160 a year are needed of a transverse member that ties a vehicle's side wall to its main beam, in front of and behind each wheel. From the vehicle's centre line the beam's outer face is at 350 mm and the wall's inner face at 744; the deck's underside is 592 mm above the ground and the floor's top 80. A wheel suspension pivots on the wall close to four of these members, 240 mm above the ground, and pushes the wall sideways with up to 3.75 kN and upward with up to 19. One bundle of three or four cables, each 5 to 7 mm thick, passes 585 mm from the centre line at a height of 542 mm, in a bought grommet for a 64 mm hole, with an open bore of 56. The wheels throw up dust and oil, which should not reach the electrical gear on the other side.

Dust decides the form: the member is also a bulkhead, so it is a full plate, 394 × 512 mm, with no opening but the cable hole and the cut corners. Welded along its height to beam and wall, it takes the suspension's side push in its own plane, where even a thin sheet is stiff: 3,750 N over just 100 mm of its height would be 6 MPa at 6 mm thickness. The 19 kN upward shear it with 7 MPa even beside the cable hole.

I use 6 mm S355, laser-cut flat. No bend or flange is needed, because deck, beam and wall stiffen its edges.

The 64 mm hole leaves 18 mm of plate below the deck. The corners are cut back 12 mm so that the seams between deck, beam and wall can pass. Left open, each corner would be a hole of up to 72 mm² beside its seam, and the cables fill little of the grommet's 56 mm bore, so dust and oil would come through. I therefore have the four corners filled with oil-resistant sealant, after painting, and the bore closed with a plug of closed-cell NBR foam, 60 mm across and 20 thick. Each cable has a 4 mm hole of its own in the plug, slit to the rim, because a bundle in one slit would leave gaps between its cables. At the vehicle's ends, where four of its eight members stand, the floor stops 386 mm short of the side wall, and dust still gets in under the plate. It also comes round between the two main beams, through a 500 × 340 mm window in the cross member there and on through the beams' own windows. I ask the floor's designer to carry it out to the walls there, level with the plate's lower edge, and the cross member's designer to have a cover screwed over its window and its cut corners filled like these; until both are done, these four do not keep the dust out. Plate and hole are symmetrical from face to face, so one part serves both sides of the vehicle, turned round.

The part in build123d (millimetres):

```python
"""Outrigger, drawn lying flat: x runs outward from the vehicle's centre line, y is the height above the ground."""

from build123d import *

WIDTH = 1500
DECK_Z, DECK_T = 600, 8
WALL_T = 6
FLOOR_Z = 80
BEAM_X = 340
BEAM_T = 10
WEB_T = 6
SNIPE = 12  # filled with oil-resistant sealant after painting
CABLE_Z = 542
CABLE_HOLE = 64  # for a grommet, whose bore a foam plug closes round the cables
LANE_X = 585
HALF_W = WIDTH / 2
UNDER_DECK, INSIDE = DECK_Z - DECK_T, HALF_W - WALL_T
BEAM_OUT = BEAM_X + BEAM_T


def round_holes(points, diameter):
    """Holes in the sketch that is being drawn."""
    with Locations(*points):
        Circle(diameter / 2, mode=Mode.SUBTRACT)


def outline(points, plane=Plane.XY):
    """A closed outline; a point's third number is the radius of that corner."""
    with BuildSketch(plane) as sketch:
        with BuildLine():
            Polyline(*[p[:2] for p in points], close=True)
        make_face()
        for p in points:
            if len(p) > 2:
                fillet(sketch.vertices().sort_by_distance((*p[:2], 0))[0], p[2])
    return sketch.sketch


def sniped(x0, x1, z0, z1):
    """A web whose corners are cut away to pass the seams that it crosses."""
    return outline([(x0 + SNIPE, z0), (x1 - SNIPE, z0), (x1, z0 + SNIPE), (x1, z1 - SNIPE),
                    (x1 - SNIPE, z1), (x0 + SNIPE, z1), (x0, z1 - SNIPE), (x0, z0 + SNIPE)])


with BuildPart() as part:
    with BuildSketch():
        add(sniped(BEAM_OUT, INSIDE, FLOOR_Z, UNDER_DECK))
        round_holes([(LANE_X, CABLE_Z)], CABLE_HOLE)
    extrude(amount=WEB_T / 2, both=True)

result = part.part
```
